- A hand crank slides onto a jack's shaft. This part fills the space between the crank's lever and the jack's housing, so that no glove or stone gets in, and it leads the crank onto the shaft.
- Datum: the housing's outer face. The lever's inner face lies 21 mm out from it.
- The shaft there is 24 mm round; its end is a 17 mm square that must find the lever's square hole.
- The part is fixed to the lever, turns with it and must not rub on the housing.
- The lever's end is round, 40 mm across, centred on the shaft.
- It carries no torque, only knocks.
- Used outdoors in mud; 60 a year.

This is a plain ring, so I saw it from steel tube, weld it to the lever and paint them together. Turning it would add nothing, since no surface needs a fit.

Tube of 38 mm with a 6 mm wall has a 26 mm bore. That leaves 1 mm all round the 24 mm shaft: loose enough for paint and grit, close enough to bring the square roughly in line before the lever reaches it. The outside stays within the lever's 40 mm end. A length of 20 mm leaves a 1 mm gap to the housing, so the ring turns free but nothing thicker gets in. The 6 mm wall takes the weld and the knocks without going out of round.

CAD program (build123d, mm):

```python
"""Crank hub. z = 0 is its end next to the housing, 1 mm out from the housing's face; z points out to the lever."""

from build123d import *

UP = (0, 0, 1)
CRANK_HUB = (38, 6)
CRANK_HUB_LENGTH = 20


def turned(outside, inside=0, x=0, mode=Mode.ADD):
    """Revolves an outline about z; inside is a bore's diameter or its outline."""
    if not isinstance(inside, list):
        inside = [(inside / 2, outside[0][1]), (inside / 2, outside[-1][1])]
    with BuildSketch(Plane.XZ, mode=Mode.PRIVATE) as half:
        Polygon(*[(x + r, z) for r, z in outside + inside[::-1]], align=None)
    revolve(half.sketch, Axis((x, 0, 0), UP), mode=mode)


inside = CRANK_HUB[0] - 2 * CRANK_HUB[1]
outside = CRANK_HUB[0]
length = CRANK_HUB_LENGTH

with BuildPart() as part:
    turned([(outside / 2, 0), (outside / 2, length)], inside)

result = part.part
```
